Inside a mobile robot, a 12 kg electronics tray rests on two upright aluminium sheets, one ahead of the battery and one behind it. Each sheet is 600 mm wide, 280 mm high and 2 mm thick, with a folded foot and head. They are strong sideways but fold over easily fore and aft. Brace them.

The sheets' facing sides are 336 mm apart. Their bends take up the lowest 4 mm and the highest 4 mm. The battery slides out to the right, so that side must stay open; the left ends are free over their whole height. A kerb strike pushes the tray forward with about 240 N. The space is dry, weight counts, and we need 60 sets a year.

By itself, each 2 mm sheet would bend about 31 mm under its 120 N share: 120 × 280³ / (3 × 70,000 × 400). A plate that joins their left ends turns this bending into shear in its own plane, where even thin sheet is very stiff.

The web is a plain rectangle, 336 × 268 mm, laser cut from the same 2 mm 5052 aluminium as the sheets, so the three weld together easily. It weighs about 0.5 kg. A diagonal strap would be lighter still, but holds well only when pulled. Pushed, as when the tray springs back, a strap 430 mm long, 20 mm wide and 2 mm thick buckles at about 200 N even with both ends held stiffly.

It stops 6 mm short of the sheets' full height at top and bottom, clear of both bends, so its edges lie flat against the uprights over the whole weld.

With the right side open for the battery, the far ends are held only through the sheets and the tray. They will move more than the left ones.

The model, in build123d:

```python
"""Bulkhead web, drawn lying flat: x points forward, y is the height above the underside of the sheets' feet, and z is the thickness."""

from build123d import *

BULKHEAD_H = 280
BULKHEAD_T = 2
BULKHEAD_Y = 168
WEB_Z = (3 * BULKHEAD_T, BULKHEAD_H - 3 * BULKHEAD_T)  # the plate that braces the bulkheads on the left, from bend to bend; the battery slides out to the right
UP = (0, 0, 1)


def outline(points, radius=0):
    """A polygon, its corners rounded if a radius is given."""
    area = sum(a[0] * b[1] - a[1] * b[0] for a, b in zip(points, [*points[1:], points[0]]))
    with BuildSketch(mode=Mode.PRIVATE) as sketch:
        Polygon(*(points if area > 0 else points[::-1]), align=None)
        if radius:
            fillet(sketch.vertices(), radius)
    return sketch.sketch


def block(xs, ys, zs, radius=0, mode=Mode.ADD):
    extrude(Pos(0, 0, zs[0]) * outline([(xs[0], ys[0]), (xs[1], ys[0]), (xs[1], ys[1]), (xs[0], ys[1])], radius), zs[1] - zs[0], UP, mode=mode)


with BuildPart() as web:
    block((-BULKHEAD_Y, BULKHEAD_Y), WEB_Z, (0, BULKHEAD_T))

result = web.part
```
